Six cables and air tubes pass through the hollow shaft of a robot's roll joint, inside a thin steel tube. This part holds the tube's front end and guides the lines out of it.

Datum: the reducer's output face, on its axis, with z pointing forward.

- Recess in the output: 42 mm diameter, 2.5 mm deep. The forearm's wall closes it, leaving a 38 mm opening.
- Tube: 18 mm outside, 0.5 mm wall, its front end at z = 7.5 and its rear end at z = −60.
- The tube runs inside a 19 mm bore that spins at 4,170 rpm. They must never touch.
- Lines: up to 4 mm thick, twisting ±200° as the joint turns. They must not meet a cut edge.
- Screw heads in the forearm leave a free circle of 48 mm.
- Pull on the tube: allow 100 N. 300 a year.

The tube has only 0.5 mm round it, so this part must hold it straight. It is turned from 6061, with the flange's seat face and the tube's seat cut in one chucking.

The flange is 41.97 mm across and 2.4 mm thick. The forearm's wall traps it in the recess without screws. Its 0.1 mm of end play could tilt the tube by 0.1 × 57.5 / 42 = 0.14 mm at the far end, well inside the gap.

A 23 mm hub carries the tube's seat, 18.1 mm across and 10 mm deep, which leaves 0.05 mm all round for epoxy. That gap alone would let the tube's far end lean 0.05 + 0.1 × 57.5 / 10 = 0.63 mm off the axis, and the tube would touch the spinning bore. So a jig must hold the tube square to the flange's seat face, within 0.1 mm at the far end, until the epoxy has set. The tube can still sit 0.05 mm off centre in its seat, and the flange 0.015 mm in the recess. With the 0.14 mm from the end play that makes 0.1 + 0.05 + 0.015 + 0.14 = 0.3 mm, which leaves 0.2 mm of the gap. At a cautious 2 MPa the bond holds π × 18 × 10 × 2 = 1,130 N. The tube stops on a shoulder that covers its cut end. From there the bore is 17 mm, as in the tube, and opens with a 2 mm radius, over which the lines can twist.

CAD program (build123d, mm):

```python
"""J4 tube flange. Its z = 0 is the floor of the output's recess, 2.5 behind the output face; z points forward."""

from collections import namedtuple
from build123d import *

LEAD = 0.5  # chamfer that broken() takes if no size is given; this part gives EDGE_BREAK
EDGE_BREAK = 0.3  # chamfer on this part's outside corners
PLAY = 0.03  # comes off each spigot, twice that over 100 across
Gear = namedtuple("Gear", "size ratio od pcd m out_d out_pcd out_n proud flange cover shaft bore rim hole wall")
GEAR4 = Gear(17, 50, 80, 74, 3, 60, 54, 16, 10, 17, 3, 24, 19, 5, 38, 6)
TUBE_FLANGE = 2.5
TUBE_LEDGE = 2
Collar = namedtuple("Collar", "d lap mouth")  # outside diameter, length of its seat on the tube, radius of its mouth
J4_TUBE = 18
J4_TUBE_WALL = 0.5
J4_TUBE_HUB = Collar(23, 10, 2)
J4_TUBE_RECESS = GEAR4.hole + 2 * TUBE_LEDGE
BOND_LINE, MOUTH_LAND = 0.05, 0.5


def broken(points, size=LEAD):
    """The profile with a chamfer on each outside corner that has room for one."""
    out = []
    for k, (r, z) in enumerate(points):
        p = Vector(r, z)
        a, b = Vector(*points[k - 1]) - p, Vector(*points[(k + 1) % len(points)]) - p
        if r > 0 and a.cross(b).Z > 0 and abs(a.dot(b)) < 1e-9 and min(a.length, b.length) > 2.5 * size:
            out += [(q.X, q.Y) for q in (p + a.normalized() * size, p + b.normalized() * size)]
        else:
            out.append((r, z))
    return out


def spigot(d):
    return (d - PLAY * (2 if d > 100 else 1)) / 2


def collar_profile(collar):
    """The tube enters at z = 0 and stops on a shoulder. The hub has the flange that is caught between the output and the forearm."""
    bore, seat, r, top = J4_TUBE / 2 - J4_TUBE_WALL, J4_TUBE / 2 + BOND_LINE, collar.d / 2, collar.lap + MOUTH_LAND + collar.mouth
    rim, thick = spigot(J4_TUBE_RECESS), TUBE_FLANGE - 0.1
    foot = [(r, thick), (rim, thick), (rim, 0)] if collar is J4_TUBE_HUB else [(r, 0)]
    mouth = [(bore, top - collar.mouth), (bore + collar.mouth, top), (r - EDGE_BREAK, top), (r, top - EDGE_BREAK)]
    return broken([*mouth, *foot, (seat, 0), (seat, collar.lap), (bore, collar.lap)], EDGE_BREAK)


collar = J4_TUBE_HUB

throat, lip, *rest = collar_profile(collar)
with BuildPart() as piece:
    with BuildSketch(Plane.XZ):
        with BuildLine():
            RadiusArc(throat, lip, collar.mouth)
            Polyline(lip, *rest, throat)
        make_face()
    revolve(axis=Axis.Z)

result = piece.part
```
